A double-acting piston drives the locking cam of a robot tool changer. Heights run from the front stop face, tool side positive.

- Cylinder: 150 mm bore, floor at −38; stroke 20 mm.
- The rod passes a 60.5 mm hole with a 3 mm O-ring and a scraper for 60 mm.
- Cam at the rod's end: recess 60 mm wide, its floor at +37 in the locked position. An M10 x 20 cap screw from behind, on a 1.5 mm sealing ring, holds it. The cam slides in a 130 mm bore with 0.05 mm of play a side, and so guides the rod.
- Return spring: 50 mm outside, reaching from −41 to +29 when locked.
- Also to carry: O-ring of 3 mm cord, guide band 150 x 147 x 4, and magnet ring 148 x 136 x 3 with its front at −14.
- Air: 6 bar, at most 10 bar, on either side. Metal must not rub on metal at bore or rod hole.
- Up to 1,000 changes a day; 300 pieces a year.

The cylinder leaves 38 − 20 = 18 mm for the disc, so the 70 mm long spring has to stand inside the rod. The rod is 59.9 mm outside with a 52 mm pocket, a wall of just under 4 mm. At 10 bar the disc around the pocket pushes with 15.5 kN, which is 22 MPa in that wall. An 8 mm end web takes the M10 screw.

This low stress allows 7075 aluminium, which keeps the moving mass down. The piece is turned, the rod polished, and all of it hard anodised for the seals.

The disc is 149.5 mm, 0.25 mm a side off the bore, and runs on its guide band. The O-ring groove leaves 2.6 mm for the 3 mm cord, a squeeze of 13%, low enough for sliding. Low bosses, 70 mm wide and 1 mm high, meet the stops, so air can spread over the faces at either end. A step at the rear edge seats the magnet ring.

The model, in build123d:

```python
"""Piston, drawn locked, tool side up. Its front stop face is at z = -25."""

from build123d import *

GLAND_W = 4
GLAND_H = 2.6
PLAY = 0.05  # a side, off the shaft of a sliding fit
GAP = 0.25  # a side, between the disc and the bore
FLANGE_T = 25
ROD_R = 30
CAM_Z = 9
ROD_SEAT = 3
STROKE = 20
BORE_R, PISTON_T, BOSS_R, BOSS_H, ROD_HOLE = 75, 18, 35, 1, 10.5
PISTON_Z = -FLANGE_T - PISTON_T
FLOOR_Z = PISTON_Z - STROKE
PISTON_GLAND_Z = -32
BAND_Z = -37.5
BAND_T = 1.5
MAGNET_Z = -39
MAGNET_R = 68
BAND_R = BORE_R - PLAY - BAND_T
SPRING_POCKET = 52
SPRING_Z = (FLOOR_Z - 3, 4)


def underside(z):
    return Plane((0, 0, z), (1, 0, 0), (0, 0, -1))


PISTON_FRONT = [(ROD_R - 1, CAM_Z + ROD_SEAT), (ROD_R - PLAY, CAM_Z + ROD_SEAT - 1.5), (ROD_R - PLAY, -FLANGE_T), (BOSS_R, -FLANGE_T),
                (BOSS_R, -FLANGE_T - BOSS_H), (BORE_R - 0.6, -FLANGE_T - BOSS_H), (BORE_R - GAP, -FLANGE_T - BOSS_H - 0.5),
                (BORE_R - GAP, MAGNET_Z)]
PISTON_BACK = [(BOSS_R, PISTON_Z), (BOSS_R, PISTON_Z + BOSS_H), (MAGNET_R - PLAY, PISTON_Z + BOSS_H), (MAGNET_R - PLAY, MAGNET_Z)]
PISTON_GLANDS = [(BORE_R - GLAND_H, PISTON_GLAND_Z), (BAND_R, BAND_Z)]

with BuildPart() as piston:
    with BuildSketch(Plane.XZ):
        Polygon((0, PISTON_Z), *PISTON_BACK, *PISTON_FRONT[::-1], (0, CAM_Z + ROD_SEAT), align=None)
        with Locations(*PISTON_GLANDS):
            Rectangle(GLAND_H, GLAND_W, align=Align.MIN, mode=Mode.SUBTRACT)
    revolve()
    with Locations(underside(PISTON_Z)):
        CounterBoreHole(ROD_HOLE / 2, SPRING_POCKET / 2, SPRING_Z[1] - PISTON_Z)

result = piston.part
```
